Users grip this outer collar to screw a soap pump onto its bottle, so it should be matt black, feel hard and cold, and not rust beside a basin. Zero is its open lower end. Inside sits a threaded plastic liner, 31.5 mm over its ribs and 14.04 mm high, through which the collar passes 1 N m. The pump's fixed tube rises through the middle, 17.3 mm across at its top, and ends in a 23.3 mm flange whose underside is at 29.0; the collar must be held under that flange, yet turn freely. The pump's head, 27.5 mm outside and at least 23.7 mm inside, comes down over the collar to 16.2 at full stroke and mustn't hit it. The order is for 300,000 a year.

Stainless 304 sheet, 0.46 mm thick and painted, gives the feel of metal at little weight, and wet paint damage won't start rust. The form is a stepped cup. Its blank is about 63 mm across, 2.8 times the neck, so it takes three draws with an anneal between.

The skirt is 32 mm outside, which leaves a 31.08 mm bore that squeezes the liner's ribs by 0.45 mm. The shoulder is at 14.5, 1.7 mm below the head at full stroke. The neck is 23 mm across, just inside the flange's edge, so with the collar central the head's skirt meets the flange before it rubs the paint.

The top is at 28.5, with 0.5 mm of float under the flange. Its 18.1 mm hole, pierced last, clears the tube and leaves a lip for the flange to trap. Corner radii of 1.5 and 1.8 mm let the sheet flow.

CAD program (CadQuery, mm):

```python
"""Collar shell."""

import cadquery as cq

SHEET = 0.46  # thickness before paint
COLLAR_D = 32
COLLAR_H = 14.5
NECK_D, SHOULDER_R, NECK_R = 23, 1.8, 1.5
NECK_H = 14
COLLAR_HOLE = 18.1


def stepped(inset=0):
    """The collar's outer form, or the form that lies an inset within it."""
    skirt, neck = COLLAR_D / 2 - inset, NECK_D / 2 - inset
    shoulder, top = COLLAR_H - inset, COLLAR_H + NECK_H - inset
    shoulder_r, root_r, neck_r = SHOULDER_R - inset, NECK_R + inset, NECK_R - inset
    return (
        cq.Workplane("XZ")
        .lineTo(skirt, 0)
        .lineTo(skirt, shoulder - shoulder_r)
        .tangentArcPoint((-shoulder_r, shoulder_r))
        .lineTo(neck + root_r, shoulder)
        .tangentArcPoint((-root_r, root_r))
        .lineTo(neck, top - neck_r)
        .tangentArcPoint((-neck_r, neck_r))
        .lineTo(0, top)
        .close()
        .revolve(360, (0, 0), (0, 1))
    )


result = (
    stepped()
    .cut(stepped(SHEET))
    .faces(">Z")
    .workplane(origin=(0, 0, 0))
    .hole(COLLAR_HOLE)
)
```
